- Closes the rear of a robot joint's drive over its round driver board, and holds the board down.
- Datum: motor axis; z = 0 at the front of the motor housing; z grows to the rear.
- Motor housing: Ø60, stepped down to Ø56.84 from z = 19.5 to 26.
- Board: Ø46, top at z = 42.6, on three M2 threaded posts 20 mm from the axis at 60°, 180° and 300°. Its connectors stand 2.1 mm high.
- Motor leads loop out to 27.9 mm radius below the board.
- Two cable plugs, 18.5 mm wide, come down beside the drive and go in along x, one above the board and one below, from z = 38 up.
- In the robot's arm a roof lies at z = 47.5.
- A round label, or a ring with a Ø18 pilot, is stuck on the rear.
- Indoors. Three per robot: 900 a year.

The cover has to clamp the board, not the housing. Three lobes inside press on the board right over its posts, and M2 screws run through cover and board into them. The rim stops 0.3 mm short of the housing's step, so it can't take the clamping force.

It is a Ø60 cup turned from 6061 bar, then milled inside, and painted black. The skirt is 1.5 mm thick and slides over the housing with 0.16 mm of play. It clears the lead loops by only 0.5 mm when that play is all on one side.

The roof leaves little height. The end wall is 1.6 mm thick and ends at z = 47, which keeps 2.8 mm over the board for its connectors. The screw heads sink 2.5 mm into the lobes.

A notch 30 mm wide, open to the side and the rear from z = 36, lets both plugs in with the cover on. The Ø18 recess for label or ring is 0.6 mm deep.

The model, in CadQuery:

```python
"""Large rear cover."""

import math
import cadquery as cq

LEAD = 0.3
MOTOR_D = 60         # motor housing and rear cover
REAR_WALL_Z, REBATE_Z, REAR_COVER_Z, REAR_COVER_WALL, REAR_COVER_END = (21.5, 26), 19.5, 47, 1.5, 1.6
REAR_COVER_GAP = 0.3
LOBE_R = 2.85
LOBE_ROOT_R = 3.5
LOBE_SEAT = 2.5
LABEL = (18, 0.6)
POST_H = 15
DRIVER_POST_R = 20
POST_ANGLES = (60, 180, 300)
BOARD_T = 1.6
DRIVER_Z = REAR_WALL_Z[1] + POST_H
LOBE_Z = DRIVER_Z + BOARD_T
NOTCH_X, NOTCH_W, NOTCH_Z = 14, 30, DRIVER_Z - 5


def polar(r, angle):
    return r * math.cos(math.radians(angle)), r * math.sin(math.radians(angle))


def ring(r, angles):
    return [polar(r, a) for a in angles]


def rear_cover_profile():
    outer, inner, rim = MOTOR_D / 2, MOTOR_D / 2 - REAR_COVER_WALL, REBATE_Z + REAR_COVER_GAP
    return [(inner, rim + LEAD), (inner + LEAD, rim), (outer, rim),
            (outer, REAR_COVER_Z - 0.6), (outer - 0.6, REAR_COVER_Z),
            (0, REAR_COVER_Z), (0, LOBE_Z), (inner, LOBE_Z)]


def board_room():
    """The room over the driver board, between three lobes that clamp the board on its posts."""
    room_r = MOTOR_D / 2 - REAR_COVER_WALL - 0.4
    height = REAR_COVER_Z - REAR_COVER_END - LOBE_Z
    lobes = (
        cq.Workplane("XY", origin=(0, 0, LOBE_Z))
        .polarArray(DRIVER_POST_R + 10, POST_ANGLES[0], 360, len(POST_ANGLES))
        .slot2D(20 + 2 * LOBE_R, 2 * LOBE_R)
        .extrude(height)
    )

    def at_root(edge):
        c = edge.Center()
        return math.hypot(c.x, c.y) > room_r - 0.1 and abs(c.y) > LOBE_R / 2

    return (
        cq.Workplane("XY", origin=(0, 0, LOBE_Z))
        .circle(room_r)
        .extrude(height)
        .cut(lobes)
        .edges("|Z")
        .filter(at_root)
        .fillet(LOBE_ROOT_R)
    )


def plug_notch():
    return (
        cq.Workplane("XY", origin=(NOTCH_X + NOTCH_W / 2, 0, NOTCH_Z))
        .rect(NOTCH_W, NOTCH_W)
        .extrude(REAR_COVER_Z)
        .edges("|Z")
        .fillet(3.5)
    )


cover = (
    cq.Workplane("XZ")
    .polyline(rear_cover_profile())
    .close()
    .revolve(360, (0, 0, 0), (0, 1, 0))
    .cut(board_room())
    .cut(plug_notch())
)

# for the label, or the ring's pilot
label = cq.Workplane("XY", origin=(0, 0, REAR_COVER_Z)).circle(LABEL[0] / 2).extrude(-LABEL[1])
cover = cover.cut(label)

# cover screws
result = (
    cover.faces(">Z")
    .workplane(origin=(0, 0, REAR_COVER_Z))
    .pushPoints(ring(DRIVER_POST_R, POST_ANGLES))
    .cboreHole(2.2, 4, LOBE_SEAT)
)
```
